- Stops a drone's battery pack from sliding forward, and sets where it sits for balance.
- Datum: the pack's end face is y = 0, the carrier plate's top is z = 0, y points away from the pack.
- Pack: 250 g, 44 mm wide, from z = 1 to 22, with edges rounded by 3 mm.
- Plate: 1.21 mm aluminium, with two slots along y at x = ±5.5, centred at y = 4.5, 3.4 mm wide, that give 8 mm of travel. The plate is 20 mm wide here.
- M3 x 5 mm screws come up through the slots.
- Load: 22 N from the pack when the craft hits a wall.
- 200 per year.

The pack's end is flat only above z = 4, so the stop needs a wall well above that. Mine is 15 mm high, which gives 11 mm of flat contact, and 20 mm wide like the plate.

With all 22 N at its top edge, the 2.5 mm wall sees 22 x 8.5 = 187 N·mm on 20.8 mm³, or 9 MPa. That is low for PA12, even before counting the triangular rib behind it.

The foot is 9 mm long and 6.5 mm high. It holds two M3 inserts in holes 5.5 mm deep at x = ±5.5, where the screws reach 3.8 mm into them. Loosening the two screws lets the stop slide. Printing needs no mould for 200 pieces.

CAD program (CadQuery, mm):

```python
"""Front battery stop."""

import cadquery as cq

STOP_W, STOP_L, STOP_FOOT_H, STOP_H, STOP_WALL, STOP_SCREW_X = 20, 9, 6.5, 15, 2.5, 5.5
INSERT_D = 4
INSERT_HOLE_L = 5.5
height = STOP_H

stop = (
    cq.Workplane("XY")
    .box(STOP_W, STOP_L, min(height, STOP_FOOT_H), centered=(True, False, False))
    .edges("|Z")
    .fillet(1)
)
if height > STOP_FOOT_H:
    wall = (
        cq.Workplane("XY")
        .box(STOP_W, STOP_WALL, height, centered=(True, False, False))
        .edges("|Z")
        .fillet(1)
    )
    rib = (
        cq.Workplane("YZ")
        .polyline([(STOP_WALL, STOP_FOOT_H), (STOP_L, STOP_FOOT_H), (STOP_WALL, height)])
        .close()
        .extrude(STOP_WALL / 2, both=True)
    )
    stop = stop.union(wall).union(rib)

inserts = (
    cq.Workplane("XY")
    .pushPoints([(-STOP_SCREW_X, STOP_L / 2), (STOP_SCREW_X, STOP_L / 2)])
    .circle(INSERT_D / 2)
    .extrude(INSERT_HOLE_L)
)

result = stop.cut(inserts)
```
